Please design the shaft by which a front handle works the earthing switch and three lock bolts. It turns 180°.

All positions are from the frame's front. The station's handle has a 17 mm hexagon socket and needs 18 mm of engagement. The shaft may begin at 7 mm, and its hexagon must end before an eccentric at 28 mm. Bearing plates for a 20 mm shaft stand at 45, 490, 942, 1098 and 1402 mm. Three eccentrics take 5 mm cross pins at 33, 478 and 1417 mm; a bevel pinion takes an 8 mm pin at 1091 mm. All four pins are upright when two of the handle's flats are level. The rear post's wall is at 1448 mm.

The shaft goes in last, pushed from the front through every bearing, eccentric and gear. The 400 mm handle may take 250 N. Damp air; 600 a year.

Everything on this shaft is threaded on as it is pushed in from the front, so nothing on it may exceed 20 mm. That makes it a plain bright bar, 1420 mm long, sawn to length. The hexagon is milled on its front 18 mm, and four cross holes are drilled, all square to one pair of flats. A 17 mm hexagon measures 19.6 mm over its corners, so it just comes out of 20 mm bar.

The handle gives 250 × 0.4 = 100 N m. In the hexagon that makes about 108 MPa in shear, which C45 carries easily. Over the 1065 mm to the pinion the bar winds up by about 5° at that load, little against a turn of 180°.

Pins hold the eccentrics and the pinion. They need no keyways or shoulders, and can be driven in once the shaft is in place. Zinc plating guards against condensation.

The model, in OpenSCAD:

```openscad
// Operating shaft.

$fn = 96;

CROSS_PIN = 5;
HUB_L = 14;
DEPTH = 1450;  // of the frame; 1500 over the doors
DRIVE_D = 20;
DRIVE_Y = [8, DEPTH - 22];
DRIVE_FLATS = 17;
DRIVE_HEX = 18;
EARTH_Y = 1020;
BEVEL_PIN = 8;
ECCENTRIC_L = 17;
LOCK_Y = [45, 490, DEPTH - 45];  // faces of the brackets: front door, truck, rear door
LOCK_WAY = [-1, -1, 1];  // the way each bracket's face looks along the shaft

PINION_END = 78;
PINION_PIN = PINION_END - HUB_L / 2;

eps = 0.01;

module boss(d, z0, z1) {
    translate([0, 0, z0])
        cylinder(d = d, h = z1 - z0);
}

module hexagon(flats, z0, z1) {
    translate([0, 0, z0])
        cylinder(r = flats / sqrt(3), h = z1 - z0, $fn = 6);
}

// A cross pin through the shaft, at that height.
module pinned(d, z, length = 30) {
    translate([0, 0, z])
        rotate([90, 0, 0])
            cylinder(d = d, h = length, center = true);
}

difference() {
    union() {
        boss(DRIVE_D, DRIVE_Y[0] + DRIVE_HEX, DRIVE_Y[1]);
        hexagon(DRIVE_FLATS, DRIVE_Y[0], DRIVE_Y[0] + DRIVE_HEX + eps);  // for the earthing handle
    }
    pinned(BEVEL_PIN, EARTH_Y + PINION_PIN);
    for (i = [0 : len(LOCK_Y) - 1])
        pinned(CROSS_PIN, LOCK_Y[i] + LOCK_WAY[i] * (ECCENTRIC_L - 5));
}
```
